The front door of a control cabinet is a single skin of 1.2 mm steel, 730 high, with both upright edges rounded. It needs an end piece at top and bottom that stiffens it and carries its hinge.

Datum is the hinge axis, near the left edge. From there the skin's inside lies 13.8 to the left, 13.8 to the front and 338.8 to the right, with inside corners of radius 13.8. The skin's side returns end 12 behind the axis, and the cabinet begins at 15.

Below, the door stands on a 6 mm pressed-in pin; above, it turns on a screw in an M5 pressed-in nut. Both need a 6.4 hole. The door also wants an M4 earth stud close to the hinge. A hand leaning on the open edge with 100 N puts 46 N sideways on each pivot. 400 a year, painted with the door.

A small hinge bracket would carry the pivot but leave the thin skin open at its ends. A full-width plate does both jobs: it ties front and sides together and keeps the rounded edges in shape.

The plate is 2 mm DC01, laser cut and left flat, 352.6 x 25.8, with front corners of 13.8 that nest in the skin. It ends level with the skin's returns, 3 short of the cabinet. It is welded in before painting, and being the same steel as the door it takes the weld and the powder coat alike.

Pin and nut share one 6.4 hole on the hinge axis, so a single part serves top and bottom. The 2 mm takes the pin's head flush, and 46 N on 6 x 2 mm is only 4 MPa. A 4 mm hole, 42.5 to the right of the axis, takes the earth stud; in the upper rib it stays empty.

CAD program (FreeCAD, mm):

```python
"""Door rib.

The origin lies midway across the door, 4 in front of its face; the hinge axis is at PIVOT, x -162.5, y 19. x runs to the right, y to the rear, z up from the plate's underside."""

import FreeCAD as App
import Part
from FreeCAD import Vector

CLINCH = {3: (4.2, 6.3, 1.5), 4: (5.4, 7.9, 2), 5: (6.4, 8.7, 2), 6: (8.7, 11, 4)}  # shank, body, height
SHOULDER_THREAD = (5, 9.5)
WIDTH = 355
HALF = WIDTH / 2
FRONT_Y = 4
CORNER_R = 15
DOOR_RETURN = 12
DOOR_T = 1.2
RIB_T = 2
PIVOT = (-HALF + CORNER_R, FRONT_Y + CORNER_R)
DOOR_PIVOT_HOLE = CLINCH[SHOULDER_THREAD[0]][0]
DOOR_EARTH = (-120, 20)


r, side, front, rear = CORNER_R - DOOR_T, HALF - DOOR_T, FRONT_Y + DOOR_T, PIVOT[1] + DOOR_RETURN

# closes each end of the door and carries its pivot
p = Part.makeBox(2 * side, rear - front, RIB_T, Vector(-side, front, 0))
front_corners = [e for e in p.Edges if abs(e.CenterOfMass.y - front) < 0.01 and abs(e.Length - RIB_T) < 0.01]
p = p.makeFillet(r, front_corners)
p = p.cut(Part.makeCylinder(DOOR_PIVOT_HOLE / 2, RIB_T, Vector(*PIVOT, 0)))
p = p.cut(Part.makeCylinder(4 / 2, RIB_T, Vector(*DOOR_EARTH, 0)))

result = p
Part.show(result)
```
